- Closes the free end of a thin aerial tube on a small drone that flies near people.
- Datum: the cap's open mouth, on the tube's axis.
- The tube is plain plastic, 3 mm outside and 2 mm inside, cut square. It stands 48.5 mm out of its holder.
- An aerial wire ends inside the tube. The cap is pulled off by hand to thread it, then pushed back on.
- It must stay on in flight and leave no hard end exposed.
- Needed: 4,000 a year.

The end has to be blunt and soft and still come off with two fingers, which points to a moulded TPE.

The cap is 15 mm long and 4.5 mm across, enough to pinch, and it ends in a full dome. The tube stops 12.75 mm in, so 1.7 to 2 mm of soft material covers its cut end.

Gripping over the whole length would make the cap hard to push on. I make the bore 3.1 mm, an easy slide, and leave the grip to one bead near the mouth: 2.7 mm in diameter and 1.5 mm long, squeezed 0.3 mm by the tube. Short cones lead in and out of it. The bead is an undercut on the core pin, but it stretches only from 2.7 to 3.1 mm, about 15 percent, as the cap strips off.

The part in build123d (millimetres):

```python
"""Tube cap."""

from build123d import *

LEAD_IN = 0.3
CAP_D, CAP_L = 4.5, 15
CAP_BORE, BEAD_D, BEAD_L = 3.1, 2.7, 1.5    # a bead in the cap's mouth grips the tube
CAP_DEPTH = CAP_L - CAP_D / 2
ON_BASE = (Align.CENTER, Align.CENTER, Align.MIN)

with BuildPart() as cap:
    Cylinder(CAP_D / 2, CAP_DEPTH, align=ON_BASE)
    with Locations((0, 0, CAP_DEPTH)):
        Sphere(CAP_D / 2)
    with BuildSketch(Plane.XZ):
        Polygon((0, 0), (CAP_BORE / 2, 0), (BEAD_D / 2, LEAD_IN), (BEAD_D / 2, LEAD_IN + BEAD_L), (CAP_BORE / 2, 2 * LEAD_IN + BEAD_L),
                (CAP_BORE / 2, CAP_DEPTH), (0, CAP_DEPTH), align=None)
    revolve(axis=Axis.Z, mode=Mode.SUBTRACT)

result = cap.part
```
